Above a robot's left elbow there's an open gap with a cable in it, and we want it covered. It's a black trim piece, 100 a year, that carries nothing but itself.

Datum is the arm's centreline at elbow height: x outward, y back, z up. The elbow axis runs along x at y = −13. The elbow drive wears a round cap of 39 mm radius about that axis, with a small boss of 4 mm radius at z = 41. On the outer side stands a metal plate with its inner face at x = 18. Its front edge runs from y = −28 at z = 39 to y = −15 at z = 60. Screw heads hang down to z = 103 above.

A 5 mm cable comes down inside the gap and plugs into the drive at y = −6.4, about x = −28, through a slot in the top of the cap.

In front, the forearm folds up to 140°, and its shell then comes to y = −22 at z = 51, and a screw post on that shell to y = −19.6 at z = 46.4.

Since it bears no load, the guard can be a thin shell, and its odd outline and small number suit printing in nylon powder, then paint.

It's a channel with 2.4 mm walls at the front, at the back and on the inner side, open toward the metal plate and at both ends. It runs from x = −29 to 18 and stops at z = 100, 3 mm under the screw heads. The open top lets the cable in.

The lower edge follows the drive's cap with 0.3 mm of gap, and a second small arc goes round the boss. In a plain front wall that arc would leave only 0.75 mm at z = 41, too frail a lip just where the adhesive goes. So the wall swells forward to y = −19.7 from its foot up to z = 44, which keeps 2.4 mm in front of the arc. From there it slopes back and is flush again at z = 46. The folded forearm's screw post comes within 1.3 mm of the wall just above, at z = 46.4, and that gap stays. The forearm's own cable, 3.5 mm thick, rises from the drive in front of the wall's inner end and reaches to x = −26.3, so the swelling starts at x = −25. The last 4 mm of the wall, beyond it, stay as thin as 0.75 mm. They're 43 mm from the adhesive and carry nothing, but a knock could chip them. The plug lies in the plane of the inner wall, so a notch 8 mm wide at y = −6.4, from the lower edge up to z = 50, gives the cable its way.

The front wall's edge meets the metal plate only over its lowest 15 mm or so. A bead of adhesive there is enough for a piece this light, though a hard knock could break it off.

The model, in FreeCAD:

```python
"""Left elbow guard."""

import math
import FreeCAD as App
import Part
from FreeCAD import Vector

X = Vector(1, 0, 0)
ELBOW_AHEAD = 13
ARM_SHOULDER = 9
SOCKET_Y = 6.6
ELBOW_SEAT = Vector(27, -ELBOW_AHEAD, 0)  # from the arm's centre line at the elbow
WALL = 2.4
SEAM = 0.3
ELBOW_CAP_SCREW = 41  # above the elbow's axis


def pad(a, b, wire):
    """Extrudes a profile in the YZ plane along x from a to b."""
    return Part.Face(wire).translated(X * a).extrude(X * (b - a))


def side(t):
    """The guard's outline, moved in by t, with a hollow bend of radius 40 in front."""
    radius = 40
    bottom, top = Vector(0, t - 17, 20), Vector(0, t - 29, 100 + t)
    corner = Vector(0, t - 19, 60)
    up, down = (top - corner).normalize(), (bottom - corner).normalize()
    half = up.getAngle(down) / 2
    start = corner + up * (radius / math.tan(half))
    middle = corner + (up + down).normalize() * (radius / math.sin(half) - radius)
    end = corner + down * (radius / math.tan(half))
    lines = Part.makePolygon([end, bottom, Vector(0, 24 - t, 20), Vector(0, 30 - t, 100 + t), top, start])
    return Part.Wire(lines.Edges + [Part.Arc(start, middle, end).toShape()])


def slot(y, z0, z1, r):
    """An upright slot between the centres z0 and z1."""
    a, b = Vector(0, y + r, z0), Vector(0, y + r, z1)
    c, d = Vector(0, y - r, z1), Vector(0, y - r, z0)
    return Part.Wire([
        Part.LineSegment(a, b).toShape(),
        Part.Arc(b, Vector(0, y, z1 + r), c).toShape(),
        Part.LineSegment(c, d).toShape(),
        Part.Arc(d, Vector(0, y, z0 - r), a).toShape(),
    ])


ELBOW_CAP = 39  # radius

wall = ELBOW_SEAT.x - ARM_SHOULDER
front = ELBOW_SEAT.y - 4 - SEAM - WALL  # leaves a full wall in front of the boss

guard = pad(-29, wall, side(0))
# The swelling slopes back under the folded forearm's screw post, and starts clear of the forearm's cable
swelling = Part.makePolygon([
    Vector(0, front, 30),
    Vector(0, front, 44),
    Vector(0, front + 2.8, 48),
    Vector(0, front + 2.8, 30),
    Vector(0, front, 30),
])
guard = guard.fuse(pad(-25, wall, swelling)).removeSplitter()
guard = guard.cut(pad(WALL - 29, wall, side(WALL)))
for z, r in ((0, ELBOW_CAP + SEAM), (ELBOW_CAP_SCREW, 4 + SEAM)):
    guard = guard.cut(Part.makeCylinder(r, wall + 29, Vector(-29, ELBOW_SEAT.y, z), X))
guard = guard.cut(pad(-29, WALL - 29, slot(ELBOW_SEAT.y + SOCKET_Y, 34, 46, 4)))  # cable way

result = guard.removeSplitter()
Part.show(result)
```
